Frame behind a desk robot's lens; its edge shows as a rim. Datum: front opening of the shells, x right, v up from its centre, z forward, mm.

- Opening: egg-shaped, 130 × 170 outside, wall 2.8. The head shell's gate leaves a vestige on its edge at x 65, v 4.
- ST2.9 screws into bosses at x ±36, v 51, z −28, and into posts at x ±26, v −62, z −5.6, whose axes rise at 35° to the face; M3 washers, 7 × 0.5, go under the heads of these lower two.
- Lens: foot at z 2.5, on foam tape 0.5 thick, inner face at z 9.7. Six tabs, 8 × 1.3, ending at z −2.4, with windows 4.4 wide from z −0.2 to 2.15, outer faces at (±57.9, 0), (±41, 41), (±41, −47), must latch and release.
- Display: 105.5 × 67.2 × 3, centred. Foam in front, squeezed to 2.1. Tail 20.5 wide, from the lower edge.
- Small board: 38 × 24 × 1.6 at v −54, ST2.2 × 6.5 screws at x ±15, v −55; a plug, 22 × 3.5, comes through from behind at v −72.
- A pushed lens must not press on the display.
- 20,000 a year.

PC-ABS, because this one moulding includes thin spring clips. It is a 2 mm plate whose edge is the visible rim, with a 2.5 mm lip behind that centres it in the shells.

The brow bosses lie deep, so two wells take the screws down to them. The lower posts slant to the face, so each gets a pocket with a floor square to its screw.

Foam of 2.1 mm under the lens puts the display's front at z 7.6. A ledge carries it, rails leave 0.3 mm of play a side, and four clips hold it. Each clip bends 0.5 mm over about 5.8 mm at 0.8 mm thick, roughly 1.8% strain. Windows under the barbs let the mould form them without slides.

Four props end 0.3 mm short of the lens and catch it when pushed. Six slots take the tabs, each with a nib and room to bend inward for release. Two more slots pass the tail and the plug.

The model, in FreeCAD:

```python
"""Display carrier. Its edge is the grey rim of the head."""

import math
import FreeCAD as App
import Part
from FreeCAD import Vector


def sin(degrees):
    return math.sin(math.radians(degrees))


def cos(degrees):
    return math.cos(math.radians(degrees))


def tan(degrees):
    return math.tan(math.radians(degrees))


def pair(x, *ys):
    return [(side * x, y) for y in ys for side in (-1, 1)]


WALL, RIB, DRAFT = 2.8, 1.3, 1
CLEAR = 3.4
WELL = 6.6
SMALL_BOSS = 4.6
SMALL_PILOT = 1.75
SMALL_SCREW_L = 6.5
BOARD_T = 1.6
LEAN, FACE_Y, FACE_Z = 35, -5, 156
RIM_A, RIM_B, EGG = 65, 85, 0.055  # the face is an egg, narrower toward the brow
FACE = App.Placement(Vector(0, FACE_Y, FACE_Z), App.Rotation(Vector(1, 0, 0), 90 - LEAN))
RIM_T = 2
TAPE_T = 0.5
LENS_H = 10
LENS_Z = RIM_T + TAPE_T
TABS = [*pair(57.9, 0), *pair(41, 41, -47)]  # outer faces of the six snap tabs that locate and hold the lens
TAB_W = 8
TAB_T = 1.3
TAB_WINDOW = 4.4
NIB = 0.6
TAB_PLAY = 0.1
DISPLAY_W, DISPLAY_H, DISPLAY_T, DISPLAY_PLAY = 105.5, 67.2, 3, 0.3  # 4.3 inch panel
TAIL_W = 20.5
DISPLAY_Z = 4.6
GASKET_Z = DISPLAY_Z + DISPLAY_T
LENS_ROOM = LENS_Z + LENS_H - WALL - GASKET_Z
CLIP_X, CLIP_W, CLIP_T, CLIP_WINDOW, BARB, BARB_Z = 17, 6, 0.8, 2.5, 0.5, GASKET_Z + 0.15
CHIN_SCREWS, CHIN_SEAT_Z = pair(26, -36), 104  # two upright screws, placed in the standing robot's axes: y to the back, z up from the table
BROW_SCREWS, BROW_WELL = pair(36, 51), 28
LIP_H, LIP_PLAY = 2.5, 0.3
NOTCH_V, NOTCH_W, NOTCH_DEPTH = 4, 4.6, 0.6  # in the back of the rim, for the vestige of the head shell's gate
FACE_BOARD_V = -54
FACE_BOARD_W = 38
FACE_BOARD_SCREWS = pair(15, -1)
TAIL_SLOT_V = -38
LEAD_SLOT_V = -72
ORIGIN = Vector(0, 0, 0)
UP = Vector(0, 0, 1)


def posts(places, root, tip, d, draft=DRAFT / 2):
    """Round bosses (or cored holes) from z = root to z = tip, d across at the tip and drafted toward the root."""
    height, radii = abs(tip - root), (d / 2 + abs(tip - root) * tan(draft), d / 2)
    if tip < root:
        radii = radii[::-1]
    bases = [Vector(x, y, min(root, tip)) for x, y in places]
    if draft:
        return [Part.makeCone(*radii, height, base) for base in bases]
    return [Part.makeCylinder(d / 2, height, base) for base in bases]


def holes(places, start, end, d):
    return posts(places, start, end, d, 0)


def pilots(places, mouth, depth, d):
    """Cored pilot holes with draft and a lead-in; a positive depth goes toward +z."""
    cores = posts(places, mouth, mouth + depth, d - abs(depth) * tan(DRAFT / 2), DRAFT / 2)
    return cores + posts(places, mouth, mouth + math.copysign(0.5, depth), d, 35)


def block(at, length, width, height, draft=DRAFT / 2):
    """A drafted rib, lug or pocket with its root at a point; a negative height hangs down."""
    x, y, inset = length / 2, width / 2, abs(height) * tan(draft)
    wedge = Part.makeWedge(-x, 0, -y, inset - y, inset - x, x, abs(height), y, y - inset, x - inset)
    return wedge.rotated(ORIGIN, Vector(1, 0, 0), math.copysign(90, height)).translated(at)


def prism(points, width):
    """A profile of points in the XZ plane, extruded to both sides."""
    corners = [Vector(x, -width / 2, z) for x, z in points]
    return Part.Face(Part.makePolygon(corners + corners[:1])).extrude(Vector(0, width, 0))


def rounded_block(length, width, height, radius, y=0.0, z=0.0):
    box = Part.makeBox(length, width, height, Vector(-length / 2, y - width / 2, z))
    return box.makeFillet(radius, [e for e in box.Edges if e.BoundBox.ZLength > height / 2])


def egg(angle):
    """How much of an ellipse's width is left at this angle from the brow."""
    return 1 - EGG * cos(angle) * (1 + cos(angle)) / 2


def oval(a, b, z=0.0):
    """The outline of the face."""
    points = [Vector(-a * sin(angle) * egg(angle), b * cos(angle), z) for angle in range(-180, 180, 10)]
    curve = Part.BSplineCurve()
    curve.interpolate(Points=points, PeriodicFlag=True, Parameters=[float(i) for i in range(len(points) + 1)])
    return Part.Wire([curve.toShape()])


def chin_step(x, y, inset=0.0):
    """A pocket in the carrier with a level floor and an upright back, or (with inset) its hollow"""
    corner = Vector(x, y + WELL / 2 + 0.5 + RIM_T - inset, CHIN_SEAT_Z - RIM_T + inset)
    to_face = FACE.inverse()
    step = block(Vector(x, to_face.multVec(corner).y, inset), WELL + 6 - 2 * inset, 50, -15, DRAFT)
    room = Part.makeBox(20, 60, 60, corner - Vector(10, 60, 0))
    return step.common(room.transformed(to_face.toMatrix()))


half_w, half_h = DISPLAY_W / 2 + DISPLAY_PLAY, DISPLAY_H / 2 + DISPLAY_PLAY
reach, tip = -DISPLAY_PLAY - BARB, BARB_Z + 1.6
# it tapers, and its root is rounded
arm = prism([(0, 1), (CLIP_T + 1, 1), (CLIP_T + 1, RIM_T), (CLIP_T + 0.05, RIM_T), (CLIP_T - 0.1, tip), (0, tip)], CLIP_W)
arm_root = Vector(CLIP_T + 0.05, 0, RIM_T)
arm = arm.makeFillet(0.5, [e for e in arm.Edges if e.CenterOfMass.distanceToPoint(arm_root) < 0.01])
barb = prism([(0, tip), (reach, BARB_Z + 0.2), (reach, BARB_Z), (0, BARB_Z)], CLIP_W - 2)
clip = arm.fuse(barb)

carrier = Part.Face(oval(RIM_A, RIM_B)).extrude(Vector(0, 0, RIM_T))

# lip that locates it in body and head shell
a, b = RIM_A - WALL - LIP_PLAY, RIM_B - WALL - LIP_PLAY - 0.4
lip = Part.makeLoft([oval(a, b), oval(a - 0.3, b - 0.7, -LIP_H)], True)
lip = lip.cut(Part.makeLoft([oval(a - 1.6, b - 2), oval(a - 1.5, b - 1.9, -LIP_H)], True))
carrier = carrier.fuse(lip)
carrier = carrier.cut(block(Vector(RIM_A, NOTCH_V, 0), NOTCH_W, NOTCH_W, NOTCH_DEPTH, 10))

# wells for the two screws at the brow, and level steps for the two at the chin
carrier = carrier.fuse(posts(BROW_SCREWS, 0, -BROW_WELL, WELL + 3, DRAFT))
carrier = carrier.cut(posts(BROW_SCREWS, RIM_T, RIM_T - BROW_WELL, WELL, DRAFT))
carrier = carrier.cut(holes(BROW_SCREWS, -BROW_WELL, RIM_T - BROW_WELL, CLEAR))
for x, y in CHIN_SCREWS:
    carrier = carrier.fuse(chin_step(x, y))
    carrier = carrier.cut(chin_step(x, y, RIM_T))
    seat = FACE.inverse().multVec(Vector(x, y, CHIN_SEAT_Z - RIM_T / 2))
    carrier = carrier.cut(holes([(seat.x, seat.y)], -10, RIM_T, CLEAR + 0.3))

# a ledge under the display, rails round it, four props that keep a pushed lens off it, and four clips over windows
ledge = rounded_block(DISPLAY_W - 6, DISPLAY_H - 10, DISPLAY_Z - RIM_T, 4, z=RIM_T)
ledge = ledge.cut(rounded_block(DISPLAY_W - 6 - 2 * RIB, DISPLAY_H - 10 - 2 * RIB, DISPLAY_Z - RIM_T, 4 - RIB, z=RIM_T))
added, windows = [ledge], []
for side in (-1, 1):
    added.append(block(Vector(side * (half_w + RIB / 2), 0, RIM_T), RIB, 40, GASKET_Z - 0.5 - RIM_T))
    for hand in (-1, 1):
        added.append(block(Vector(hand * 27, side * (half_h + RIB / 2), RIM_T), 9, RIB, GASKET_Z - 0.5 - RIM_T))
        added.append(block(Vector(hand * 36, side * (half_h + RIB), RIM_T), 6, RIB, GASKET_Z + LENS_ROOM - 0.3 - RIM_T))
        added.append(clip.rotated(ORIGIN, UP, side * 90).translated(Vector(hand * CLIP_X, side * half_h, 0)))
        corner = Vector(hand * CLIP_X - CLIP_W / 2, side * (half_h - CLIP_WINDOW / 2) - CLIP_WINDOW / 2, 0)
        windows.append(Part.makeBox(CLIP_W, CLIP_WINDOW, RIM_T, corner))
carrier = carrier.fuse(added).cut(windows)

# slots for the lens's tabs, with room for them to bend inward, each with the nib that catches its tab
slot = prism([(TAB_PLAY, 0), (TAB_PLAY, RIM_T), (-TAB_T - NIB - 0.4, RIM_T), (-TAB_T - NIB - 0.4, 0)], TAB_W + 2 * TAB_PLAY + 0.1)
nib = prism([(TAB_PLAY, 0), (TAB_PLAY, RIM_T), (-NIB, 0.7), (-NIB, 0)], TAB_WINDOW - 0.6)
slots, nibs = [], []
for x, v in TABS:
    turn = 0 if x > 0 else 180
    slots.append(slot.rotated(ORIGIN, UP, turn).translated(Vector(x, v, 0)))
    nibs.append(nib.rotated(ORIGIN, UP, turn).translated(Vector(x, v, 0)))
carrier = carrier.cut(slots).fuse(nibs)

# two rails and two bosses for the display board; slots for the display's tail and for the plug of its lead
board_screws = [(x, FACE_BOARD_V + y) for x, y in FACE_BOARD_SCREWS]
rails = [block(Vector(x, v, RIM_T), RIB, 14, 1.2, 5) for x, v in pair(FACE_BOARD_W / 2 + 0.2 + RIB / 2, FACE_BOARD_V + 3)]
carrier = carrier.fuse(rails + posts(board_screws, 0, RIM_T + BOARD_T - SMALL_SCREW_L - 0.5, SMALL_BOSS))
carrier = carrier.cut(pilots(board_screws, RIM_T, BOARD_T - SMALL_SCREW_L - 0.5, SMALL_PILOT))
for v, height in ((TAIL_SLOT_V, 5), (LEAD_SLOT_V, 7)):
    carrier = carrier.cut(rounded_block(TAIL_W + 3.5, height, RIM_T, 1.5, y=v))

result = carrier.removeSplitter()
Part.show(result)
```
